- This is the crosspiece at the top of a serving robot's mast. It carries both arms and the neck. Datum: the mast's axis.
- Below: the mast, a 40 x 40 mm steel tube, welded on. Above: a neck tube of 32 mm diameter, also welded.
- Each arm ends in a 20 mm square steel bar that is pushed in from the side to 26 mm from the datum. Its rear face lies 17 mm behind the datum and has M6 threads at 36, 55 and 74 mm.
- Fitters reach it only from behind, through an opening 166 mm wide.
- Worst load, from a guest leaning on the tray: 88 N m at one arm, twisting about the crosspiece's length, with 180 N down.
- A body shell is lowered over it and leaves 250 mm across.
- Indoors; 300 a year.

Arms that slide in from both sides ask for a hollow bar, so this is a sawn length of 40 x 40 square tube in S235. It has the mast's width, so their front and rear faces are flush for welding.

The wall is 3 mm, and the arm bars' rear faces lie flat against its inside. Screws from behind pull them there through six 6.6 mm holes, 36, 55 and 74 mm each side of the middle, all within the fitter's opening.

While the screws hold the arm bar flat, the twist bends that rear wall between the bar and the tube's sides. Taken as freely supported there, it sees 88 / 0.037 = 2,380 N at 8.5 mm from the arm bar's edge. Spread over 69 mm of length, that is about 195 MPa; a 2 mm wall would reach some 450 and yield.

At 190 mm long the tube reaches 21 mm past the outermost screws and passes easily through the shell.

The model, in CadQuery:

```python
"""Shoulder bar. Z runs along it from one end, so the mast's axis crosses it at Z = 95; the rear is toward -X."""

import cadquery as cq

MAST = 40
SHOULDER_L = 190
SHOULDER_WALL = 3
STUB_SCREWS = (36, 55, 74)
M6 = 6.6


def box_tube(side, wall, length):
    """Square tube from Z = 0."""
    bore = side - 2 * wall
    inner = cq.Workplane("XY").rect(bore, bore).extrude(length).edges("|Z").fillet(wall)
    return cq.Workplane("XY").rect(side, side).extrude(length).edges("|Z").fillet(2 * wall).cut(inner)


tube = box_tube(MAST, SHOULDER_WALL, SHOULDER_L)
screws = (
    cq.Workplane("YZ", origin=(-MAST / 2, 0, SHOULDER_L / 2))
    .pushPoints([(0, s * y) for y in STUB_SCREWS for s in (1, -1)])
    .circle(M6 / 2)
    .extrude(2 * SHOULDER_WALL, both=True)
)
bar = tube.cut(screws)

result = bar
```
